We need the floor of a desktop robot arm, 2,000 a year, for dry classrooms. Datum: the arm's vertical axis, x to the rear, in mm.

- Three uprights, 5 thick, stand with their inner faces 39 from (8, 0), facing 180, 60 and -60 degrees. Each has two tabs, 7 wide and 4.7 long, 15 either side of its middle, and takes M3 screws from below at 7 either side.
- Controller posts, M3: (103.8, -19.9), (55.5, -18.7), (98.7, 32.1), (70.7, 32.1).
- Battery box, 43 x 92, centred on (133.5, 0.7), with M3 screws at (133.5, ±27.5). Pads at these screws lift it 1.5 off the plate, clear of the foot screws' heads, which are 1.2 high.
- Spare leads lie coiled round (8, 0); pupils reach them from below.
- It stands on six M3 spacers, 5.5 across flats.

The loaded arm weighs 0.69 kg, and its centre of gravity moves up to 30 sideways. Stay within 230 x 140.

Everything here is a hole or an outline, so one laser cut from 5 mm acrylic makes the whole part, with no tooling.

The plate is 205 x 120 mm, narrowing to 85 mm behind the pedestal. The feet stand at y = ±36, 6 mm outside the worst centre of gravity. In the tail that still leaves 4.7 mm of acrylic beside their holes.

The tab windows are 7.3 x 5.3 mm, with 0.3 mm of play. M3 holes are 3.6 mm, so that several screws can find their nuts. A 40 mm window with 10 mm corners gives access to the leads.

The box screws pass through 3.6 mm slots that run forward under the boards. On the +y side an unbroken slot would leave only 1 mm beside the post at (98.7, 32.1). So it stops at x = 92 and starts again at 105, which leaves more than 5 mm there.

The part in build123d (millimetres):

```python
"""Base plate."""

from math import radians, tan
from build123d import *

FOOT_H, ACRYLIC = 8, 5
PLATE_TOP = FOOT_H + ACRYLIC
M3_IN_ACRYLIC = 3.6
PLATE_FRONT, PLATE_REAR, PLATE_W, TAIL_W = -52, 153, 120, 85
PLATE_CUT, PLATE_R, TAIL_R = 20, 10, 3
WAIST = (48, 68)
WINDOW, WINDOW_R = 40, 10
TAIL_SLOT_Y, TAIL_SLOT_W, TAIL_SLOT_END = 27.5, 3.6, 137  # the slots' rear ends
NEAR_SLOTS = [(71, TAIL_SLOT_END)]
FAR_SLOTS = [(75, 92), (105, TAIL_SLOT_END)]  # a bridge leaves a wall of 4 or more round the board posts
FEET = [(x, y) for x in (-40, 56, 143) for y in (-36, 36)]
PEDESTAL_X = 8
UPRIGHT_W = 45
APOTHEM = UPRIGHT_W / 2 / tan(radians(30))
UPRIGHT_TURNS = (180, 60, -60)
FOOT_TABS = [(-15, 7), (15, 7)]  # they locate the uprights in the base plate
TAB_PLAY = 0.3
T_SLOT_AT = (-7, 7)
POST_H = 15
UNO_AT = Pos(106.3, -33.9, PLATE_TOP + POST_H) * Rot(0, 0, 90)
UNO_HOLES = [(13.97, 2.54), (15.24, 50.8), (66.04, 7.62), (66.04, 35.56)]
POSTS = [tuple((UNO_AT * Pos(x, y)).position)[:2] for x, y in UNO_HOLES]
CUT = Mode.SUBTRACT


def pedestal_sides():
    """The inner faces of the three uprights: x along the face, y inward."""
    return [Pos(PEDESTAL_X, 0) * Rot(0, 0, turn) * Pos(APOTHEM, 0) * Rot(0, 0, 90) for turn in UPRIGHT_TURNS]


half = [(PLATE_FRONT, PLATE_CUT - PLATE_W / 2), (PLATE_FRONT + PLATE_CUT, -PLATE_W / 2), (WAIST[0], -PLATE_W / 2), (WAIST[1], -TAIL_W / 2), (PLATE_REAR, -TAIL_W / 2)]
with BuildPart() as plate:
    with BuildSketch() as plan:
        Polygon(*half, *[(x, -y) for x, y in reversed(half)], align=None)
        fillet(plan.vertices().filter_by(lambda v: v.X < WAIST[1] - 1), PLATE_R)
        fillet(plan.vertices().filter_by(lambda v: v.X > WAIST[1] - 1), TAIL_R)
        with Locations((PEDESTAL_X, 0)):
            RectangleRounded(WINDOW, WINDOW, WINDOW_R, mode=CUT)
        for y, slots in ((-TAIL_SLOT_Y, NEAR_SLOTS), (TAIL_SLOT_Y, FAR_SLOTS)):
            for front, rear in slots:
                with Locations(((front + rear) / 2, y)):
                    SlotOverall(rear - front, TAIL_SLOT_W, mode=CUT)
        with Locations(*FEET, *POSTS, *[side * Pos(x, -ACRYLIC / 2) for side in pedestal_sides() for x in T_SLOT_AT]):
            Circle(M3_IN_ACRYLIC / 2, mode=CUT)
        for x, width in FOOT_TABS:
            with Locations(*[side * Pos(x, -ACRYLIC / 2) for side in pedestal_sides()]):
                Rectangle(width + TAB_PLAY, ACRYLIC + TAB_PLAY, mode=CUT)
    extrude(amount=ACRYLIC)

result = plate.part
```
